Compressed air enters a turning mast through the middle of its hollow spindle. This part closes the spindle's top and holds one air fitting below it, inside the spindle, and another above it.
- Spindle: bore 40 mm, end face 96 mm across, with three M6 threads 13 mm deep on a 64 mm circle.
- Both fittings have a G1/2 male thread 12 mm long and a 24 mm hexagon. The lower one is a rotary fitting and must hang on the spindle's axis.
- Air at up to 0.7 MPa passes from one fitting to the other.
- Stay within the end face.
- Dry air, indoors; 120 a year.

Two fittings have to meet end to end in one sealed passage, so a single G1/2 thread runs right through. The part is 30 mm long: 12 mm for each fitting and 6 mm between them.

It is a plain turned piece. A 39.8 mm pilot, 8 mm long, centres it in the bore and puts the rotary fitting on the axis. An 80 mm flange, 10 mm thick, lies on the end face, and a 36 mm boss gives the upper fitting its length of thread.

The three 6.6 mm holes take M6 × 20 screws, which leaves 10 mm of screw in the spindle. Their heads clear the boss by 9 mm, enough for a key.

The thinnest wall outside the thread is 7.5 mm. At 0.7 MPa that is far more than needed, so 6061 will do, and anodising keeps it from corroding.

CAD program (FreeCAD, mm):

```python
"""Spindle cap."""

import math

import FreeCAD as App
import Part
from FreeCAD import Vector

DOWN = Vector(0, 0, -1)
CLEAR = {4: 4.5, 5: 5.5, 6: 6.6, 8: 9, 10: 11, 12: 13.5, 14: 15.5, 16: 17.5}  # ISO 273, medium


def circle_of(count, pitch_d, z=0, first=0):
    angles = [math.radians(first + 360 * k / count) for k in range(count)]
    return [Vector(pitch_d / 2 * math.cos(a), pitch_d / 2 * math.sin(a), z) for a in angles]


G_HALF = 20.955  # ISO 228 G1/2
SLEW_BORE = 40
SPINDLE_CAP_PILOT_H, SPINDLE_CAP_T, SPINDLE_CAP_PCD = 8, 10, 64  # the cap carries the rotary fitting below it and a plain one on top
SPINDLE_CAP = [(SLEW_BORE - 0.2, SPINDLE_CAP_PILOT_H), (80, SPINDLE_CAP_T), (36, 12)]


def spin(points):
    """Revolves a half section of (radius, z) about Z."""
    corners = [Vector(r, 0, z) for r, z in points]
    half = Part.Face(Part.makePolygon(corners + corners[:1]))
    return half.revolve(Vector(0, 0, 0), Vector(0, 0, 1), 360)


def make_spindle_cap():
    (pilot_d, pilot_h), (flange_d, flange_t), (boss_d, boss_h) = SPINDLE_CAP
    chamfer = 1
    flange_top = pilot_h + flange_t
    length = flange_top + boss_h

    body = spin([
        (0, 0),
        (pilot_d / 2 - chamfer, 0),
        (pilot_d / 2, chamfer),
        (pilot_d / 2, pilot_h),
        (flange_d / 2 - chamfer, pilot_h),
        (flange_d / 2, pilot_h + chamfer),
        (flange_d / 2, flange_top - chamfer),
        (flange_d / 2 - chamfer, flange_top),
        (boss_d / 2, flange_top),
        (boss_d / 2, length - chamfer),
        (boss_d / 2 - chamfer, length),
        (0, length),
    ])

    port = Part.makeCylinder(G_HALF / 2, length, Vector(0, 0, length), DOWN)
    holes = [Part.makeCylinder(CLEAR[6] / 2, flange_t, spot, DOWN)
             for spot in circle_of(3, SPINDLE_CAP_PCD, flange_top)]
    return body.cut([port] + holes)


result = make_spindle_cap()
Part.show(result)
```
